Background: in an aircraft fuel gauge sender, two earth tags must connect to the aluminium case through a plastic base and an insulating film.

Requirements
- Stack to pass: base 4 mm, with a 6.1 mm hole, and film 0.5 mm, with a slot of the same width.
- Below: the case's bare aluminium floor.
- Above: a tinned earth tag, 0.3 mm thick, with a 7 mm ring; then a lock washer and an M4 stud that clamps everything to the floor.
- The clamping force must not pass through plastic, which would creep and loosen the contact.
- The base must be kept from lifting.
- Current: under 0.1 A, at 28 V DC.
- Needed: 2,000 a year, two in each sender.

A solid metal path from tag to floor does both jobs: it carries the current and takes the stud's clamping force. The sleeve is turned from brass C360, with both seats faced, and tinned so that bare brass doesn't sit on aluminium.

Its shank is 6 mm in diameter, for the 6.1 mm hole, and bored 4.2 mm for the stud. That leaves 14 mm² of brass, ample for the current. The shank is 4.7 mm long, 0.2 mm more than the stack's nominal height. With tolerances of ±0.1 mm on the base and ±0.05 mm each on film and shank, a 4.5 mm shank could stop 0.2 mm above the floor, and the head would then clamp on plastic. At 4.7 mm, even the shortest shank, 4.65 mm, reaches the floor through the thickest stack, also 4.65 mm. That leaves up to 0.4 mm of play under the head; epoxy there, set with the stud tight and the base pressed down, fills it.

The head is 8 mm across and 0.6 mm thick, which puts the tag 5.3 mm above the floor. It carries the whole 7 mm tag and overlaps the base's hole by 0.95 mm all round, which holds the base down.

The part in FreeCAD (millimetres):

```python
"""Stud sleeve."""

import FreeCAD as App
import Part
from FreeCAD import Vector

FLOOR = 5
SLEEVE_D, SLEEVE_BORE, SLEEVE_HEAD_D, SLEEVE_HEAD_T = 6, 4.2, 8, 0.6  # each stud clamps its earth tag metal to metal
SLEEVE_GAP = 0.2  # from the base's top, at z = 0, to the head: the shank reaches the floor through the thickest stack, and epoxy fills the gap
PAD_T = 0.5
BASE_T = 4
DECK = FLOOR + PAD_T + BASE_T


def tube(d, bore, z, h):
    outer = Part.makeCylinder(d / 2, h, Vector(0, 0, z))
    return outer.cut(Part.makeCylinder(bore / 2, h, Vector(0, 0, z)))


sleeve = tube(SLEEVE_D, SLEEVE_BORE, FLOOR - DECK, DECK - FLOOR + SLEEVE_GAP)
head = tube(SLEEVE_HEAD_D, SLEEVE_BORE, SLEEVE_GAP, SLEEVE_HEAD_T)

result = sleeve.fuse(head)
Part.show(result)
```
